In a robot's fruit store, strawberries hang by their stems from the rim of a disc. The disc needs a soft part that takes a stem from outside and keeps hold of it while the robot drives.

Datum: the disc's axis.
- Disc above and stiff ring below: both 300 mm across, with twelve equal notches 18 mm wide and 30 mm deep. The lower ring's bore is 208 mm.
- The space between them is 4 mm.
- Spacers of 4.2 mm diameter cross that space. On each line midway between two notches they lie at radius 133, 9 mm to either side, and radius 112, 16 mm to either side.
- Stems are 1.7 to 2.5 mm thick and should hang at radius 131. A fork pushes them in just above and below this part.
- A berry weighs 50 g. Stems mustn't be crushed.
- Food contact, damp, daily wiping.
- Eight a year.

One slit has to hold stems from 1.7 to 2.5 mm thick without adjustment, so the material must give. Food-grade silicone, 4 mm thick and about 50 Shore A, fills the space between disc and ring. It is laser cut from sheet, which needs no mould.

In each notch a 0.4 mm slit makes two leaves, each free for 9 mm up to the notch's edge. A stem bends them aside and they pinch it. I expect 3 to 5 N against a berry's 0.5 N, still to be tested with real stems.

The slit opens at the rim in a mouth 12 mm wide and 12 mm deep, which guides a stem that arrives off-centre. It ends in a 4 mm hole at radius 122, so that it doesn't tear further. The stem's place at radius 131 lies between the two. A 208 mm bore leaves a closed band inside the slits, and 48 holes of 4.4 mm slip over the spacers.

The part in CadQuery (millimetres):

```python
"""Leaf ring. Silicone of 50 Shore A. In each notch it is slit into two leaves, which a stem presses aside and which pinch it with 3 to 5 N."""

import cadquery as cq

UP = (0, 0, 1)
SIDES = (-1, 1)
DISC_D = 300
NOTCHES = 12
NOTCH = (18, 30)
LEAF_T, LEAF_BORE, LEAF_SLIT, LEAF_MOUTH, LEAF_ROOT = 4, 208, 0.4, (12, 12), 4  # the mouth's width and depth, and the hole at the slit's end
LEAF_SCREWS = ((133, 9), (112, 16))  # two pairs between each two notches: radius, and to either side
STANDOFF_HOLE = 4.2


def turned(x, y, angle):
    """The point (x, y), turned about the ring's axis."""
    return (cq.Location((0, 0, 0), UP, angle) * cq.Location((x, y, 0))).toTuple()[0][:2]


LEAF_POSTS = [turned(r, s * aside, (k + 0.5) * 360 / NOTCHES) for k in range(NOTCHES) for r, aside in LEAF_SCREWS for s in SIDES]

rim, root = DISC_D / 2, DISC_D / 2 - NOTCH[1] + LEAF_ROOT / 2
half = [(rim, LEAF_MOUTH[0] / 2), (rim - LEAF_MOUTH[1], LEAF_SLIT / 2), (root, LEAF_SLIT / 2)]

slit = (
    cq.Workplane("XY")
    .polyline([(x, -y) for x, y in half[::-1]] + half)
    .close()
    .extrude(LEAF_T)
    .union(cq.Workplane("XY").center(root, 0).circle(LEAF_ROOT / 2).extrude(LEAF_T))
)

ring = (
    cq.Workplane("XY")
    .circle(rim)
    .circle(LEAF_BORE / 2)
    .extrude(LEAF_T)
    .polarArray(0, 0, 360, NOTCHES)
    .eachpoint(lambda loc: slit.val().moved(loc), combine="cut")
    .pushPoints(LEAF_POSTS)
    .circle((STANDOFF_HOLE + 0.2) / 2)
    .cutThruAll()
)

result = ring
```
